- Spans between a treadmill's two uprights and carries the hand bar and the display. Datum: its own axis, at mid-length.
- At each end stands a vertical steel plate, its inner face 403.4 mm from the middle. Each plate has a 30 mm hole on the axis.
- A flat steel support plate lies on top, reaching 118 mm to each side.
- Someone may lean on the hand bar with 900 N, 178 mm behind the axis and up to 314 mm from the middle. One loaded handrail may add 240 N m of twist.
- The display's top edge is 480 mm above the axis. It mustn't visibly nod when the bar is loaded.
- A 6 mm cable comes in from the right end and leaves upward, 138 mm right of the middle, through a grommet for a 14 mm hole.
- Indoors; 3,000 a year.

Twist matters most here, so the section is a round tube: 69.85 mm across with a 3 mm wall, in S235.

Strength is no problem. With the load at the bar's end, one upright carries 800 N, which bends the tube with 800 x 285 mm = 228 N m at the support plate's edge, or 23 MPa. Half the bar's 160 N m and the handrail's 240 N m make 320 N m of twist, which adds about 16 MPa of shear.

Stiffness sets the size. The bar's 160 N m splits towards both ends and turns the middle so little that the display's top moves 0.3 mm. A 38.1 mm tube with the same wall would let it move 1.9 mm.

The tube is sawn to 806.9 mm and welded between the end plates, whose holes let the cable in and vent the hollow. The only hole in the tube is the grommet's, on top. Its edge lies 13 mm beyond the support plate, clear of the weld.

CAD program (FreeCAD, mm):

```python
"""Bridge tube."""

import FreeCAD as App
import Part
from FreeCAD import Vector

MOUNT_T = 9.53
RAIL = (50.8, 88.9, 4, 8)
RAIL_Y = 365
RAIL_OUT = RAIL_Y + RAIL[0] / 2
POST_WALL = 3.5
POST_IN = RAIL_OUT + MOUNT_T
HEAD_IN = POST_IN + POST_WALL
BRIDGE_D = 69.85
BRIDGE_WALL = 3
HARNESS_Y = -138
HARNESS_D = 14


def half_tube(direction):
    outer = Part.makeCylinder(BRIDGE_D / 2, HEAD_IN, Vector(0, 0, 0), direction)
    inner = Part.makeCylinder(
        BRIDGE_D / 2 - BRIDGE_WALL, HEAD_IN, Vector(0, 0, 0), direction
    )
    return outer.cut(inner)


tube = half_tube(Vector(0, -1, 0)).fuse(half_tube(Vector(0, 1, 0)))

# The harness hole goes through the top wall only
harness_hole = Part.makeCylinder(
    HARNESS_D / 2, BRIDGE_D / 2 + 0.5, Vector(0, HARNESS_Y, 0)
)

result = tube.cut(harness_hole)
Part.show(result)
```
